An optical encoder at the back of a servo motor needs a body that keeps its code disc, circuit board and dust cap in line at about 100 °C. From the body's front face rearward along the axis, two bearings 12 x 21 x 5 are glued in side by side at 0 to 10 mm, a 33 mm code disc turns at 12.7 to 13.7 mm on a hub whose 18 mm flange starts at 11.7 mm, and the board, fixed by four M2 screws on a 19.2 mm radius, rests at 16.7 mm. A flexible steel sheet, open inside 13.9 mm radius, is screwed to the front face by two M2 screws on a 16.5 mm radius, on a line 20 degrees off the midline between board screws, and must otherwise move freely; a cap of 45 mm inside diameter slides on from behind, everything must stay clear of an earth terminal that reaches in to 24 mm radius, and 10,000 are made yearly.

Plate, bearing boss and four pillars in one piece call for a casting. At this volume I pressure die cast it in A380, parted on the plate's front face.

Only the bearing seat decides how true the disc runs, so it is bored after casting, to 21.03 mm for a thin film of glue. The bearings stop on a shoulder at 10 mm depth. The boss ends at 11.2 mm, 0.5 mm short of the turning flange.

The 4 mm plate lies 0.7 mm behind the front face. Only the boss and two pads reach that face, so the steel sheet touches at its screws and can flex elsewhere.

The pillars taper to 4.4 mm and pass the disc's edge with almost 0.4 mm. The rim is 44.75 mm across for the cap, and a 46 mm collar stops the cap's mouth.

The model, in CadQuery:

```python
"""Encoder base. Its front face is z = 0, and its rear lies toward -Z."""

import math
import cadquery as cq

FINE_STOCK = 0.4
GLUE_PLAY = 0.03
PITCH = {2: 0.4, 3: 0.5, 4: 0.7, 5: 0.8}
ENCODER_BEARING = (12, 21, 5, 14.9)
ENCODER_TURN = -20
ENCODER_D, ENCODER_PAD, ENCODER_PLATE, ENCODER_BOSS, ENCODER_BOSS_L, ENCODER_HOLE = 45, 0.7, 4, 25, 11.2, 18.5
PILLAR_R, PILLAR_D, PILLAR_L, SMALL_TAP = 19.2, 4.4, 16.7, 5.5
TETHER_SCREW_R = 16.5
CAP_T = 0.5
CAP_PLAY = 0.25
CAP_COLLAR = 1.2


def polar(radius, angle):
    return radius * math.cos(math.radians(angle)), radius * math.sin(math.radians(angle))


def spaced(radius, count, start=0):
    return [polar(radius, start + k * 360 / count) for k in range(count)]


def lean(depth, angle):
    return depth * math.tan(math.radians(angle))


PILLARS = spaced(PILLAR_R, 4, 45)
TETHER_BOSSES = spaced(TETHER_SCREW_R, 2, 90 - ENCODER_TURN)


def turned(points):
    """Half a section as (radius, z), revolved about Z."""
    return cq.Workplane("XZ").polyline(points).close().revolve(360, (0, 0, 0), (0, 1, 0))


def drill_depth(size, depth):
    return depth + 2 * PITCH[size]


def tapped_hole(size, depth):
    """A blind tapped hole down from z = 0, with its core hole and the drill's point."""
    core, deep = (size - PITCH[size]) / 2, drill_depth(size, depth)
    return turned([(0, 0), (size / 2, 0), (size / 2, -depth), (core, -depth), (core, -deep), (0, -deep - lean(core, 20))])


def encoder_casting():
    collar, rim, boss, seat = ENCODER_D / 2 + CAP_T, (ENCODER_D - CAP_PLAY) / 2, ENCODER_BOSS / 2, ENCODER_BEARING[1] / 2 - 0.25
    face, back, floor = -ENCODER_PAD, -ENCODER_PAD - ENCODER_PLATE, FINE_STOCK - 2 * ENCODER_BEARING[2]
    base = turned([(seat, 0), (boss, 0), (boss + 0.1, face), (collar, face), (collar - 0.05, face - CAP_COLLAR), (rim, face - CAP_COLLAR), (rim - 0.1, back + 0.3), (rim - 0.4, back),
                   (boss + 0.3, back), (boss, -ENCODER_BOSS_L), (ENCODER_HOLE / 2, -ENCODER_BOSS_L), (ENCODER_HOLE / 2 + 0.15, floor), (seat - 0.55, floor)])
    base = base.edges("%CIRCLE").filter(lambda e: abs(e.radius() - boss - 0.3) < 0.01).fillet(0.8)

    # pillars for the board
    pillar = cq.Workplane(obj=cq.Solid.makeCone(PILLAR_D / 2, PILLAR_D / 2 + 0.35, PILLAR_L + back))
    for x, y in PILLARS:
        base = base.union(pillar.translate((x, y, -PILLAR_L)))

    # pads and bosses for the screws of the tether, the flexible steel sheet
    pads = (
        cq.Workplane("XY", origin=(0, 0, face))
        .polarArray(TETHER_SCREW_R - 1, 90 - ENCODER_TURN, 360, 2)
        .slot2D(2 + 6, 6)
        .extrude(ENCODER_PAD, taper=8)
    )
    bosses = (
        cq.Workplane(cq.Plane(origin=(0, 0, face), xDir=(1, 0, 0), normal=(0, 0, -1)))
        .polarArray(TETHER_SCREW_R - 1, ENCODER_TURN - 90, 360, 2)
        .slot2D(2 + 6, 6)
        .extrude(SMALL_TAP + 2, taper=2)
    )
    return base.union(pads).union(bosses)


def encoder_bore():
    seat, floor = (ENCODER_BEARING[1] + GLUE_PLAY) / 2, -2 * ENCODER_BEARING[2]
    return turned([(0, 0), (seat + 0.3, 0), (seat, -0.3), (seat, floor), (0, floor)])


base = encoder_casting().cut(encoder_bore())

hole = tapped_hole(2, SMALL_TAP)
for x, y in PILLARS:
    base = base.cut(hole.rotate((0, 0, 0), (1, 0, 0), 180).translate((x, y, -PILLAR_L)))
for x, y in TETHER_BOSSES:
    base = base.cut(hole.translate((x, y, 0)))

result = base
```
